A pouch cell in a small flying toy must not knock against the plastic rib behind it in a hard landing. Your part goes between the two.

Take the floor of the cell's bay as the datum. The cell's end face is 17 mm wide and runs from 0.5 to 7.5 mm above it, with edges rounded at 1.2 mm. The rib is 8 mm wide, centred on the cell and 4.5 mm high. The gap between them is 0.6 mm at the rib's top and slightly less at its foot. The cell weighs 4.3 g and is lowered in from above with your part already on it, so nothing may catch on the rib. We build 100,000 craft a year, with one of these in each.

Foam tape, 0.5 mm thick, fills most of the gap and still lets the cell slide down past the rib. It has adhesive on one face, so it goes onto the cell before assembly and needs no other fixing. A steel-rule die cuts it.

The end face is flat for only 7 - 2 x 1.2 = 4.6 mm of its height. A pad 4 mm high therefore sticks on the flat and stays off the rounded edges. Placed at the cell's mid-height, it starts 2 mm above the floor and overlaps the rib by 2.5 mm. At 10 mm wide it covers the 8 mm rib with 1 mm to spare at each side, which allows for hand placing. The corners have a 1.5 mm radius, so there is no sharp tip to catch and peel.

The part in build123d (millimetres):

```python
"""End pad, drawn lying flat: z = 0 is the adhesive face, and y runs along the cell's height.
The origin is at the pad's centre, which sits 4 mm above the floor of the cell's bay."""

from build123d import *

pad_t = 0.5
end_pad_w = 10
end_pad_h = 4
sheet_corner_r = 1.5

with BuildPart() as p:
    with BuildSketch():
        RectangleRounded(end_pad_w, end_pad_h, sheet_corner_r)
    extrude(amount=pad_t)

result = p.part
```
